Syringe holders on a dispensing robot are shifted along a crossbar and clamped again by hand. Two screws come through the bar from the front; design what they pull against at the back.

- Screws: M4, 32 mm apart, reaching 4.7 mm past the recess's floor.
- Recess in the bar's back: 8.4 mm wide, 6.5 mm deep, 96 mm long, with round ends.
- The pair of screws must be free to travel 54.5 mm, centred in the recess.
- A plate closes part of the recess, so nothing may stand out of it.
- The holder's 25 N load, 84 mm in front of the bar, pulls each screw with about 60 N beyond its clamping force.
- It is loosened and tightened often, with a tool on the screw heads only.

400 a year.

The threads see frequent tightening, so the strip is steel, S235 with zinc, rather than aluminium. It is milled to shape.

At 4 mm thick it gives an M4 screw 4/0.7, nearly six turns. The screws stand 0.7 mm out of its back, and 1.8 mm of the recess remains free behind them.

Both threads are in one piece. The strip is 8 mm wide in a recess of 8.4 mm, so it cannot turn, and the screws can be worked from the front without a second tool.

Its length follows from the travel: 96 − 54.5 leaves 41.5 mm, and the strip is 41 mm. Its ends are full rounds, which follow the recess's ends and let it use the whole length without jamming in a corner.

The model, in CadQuery:

```python
"""Nut strip."""

import cadquery as cq

SIDES = (-1, 1)
STRIP_L = 41
STRIP_W = 8
STRIP_T = 4
HOLDER_SCREW_X = 16
HOLDER_SCREW_M = 4

result = (
    cq.Workplane("XY")
    .slot2D(STRIP_L, STRIP_W)
    .extrude(STRIP_T)
    .faces(">Z")
    .workplane(origin=(0, 0, STRIP_T))
    .pushPoints([(s * HOLDER_SCREW_X, 0) for s in SIDES])
    .hole(HOLDER_SCREW_M)
)
```
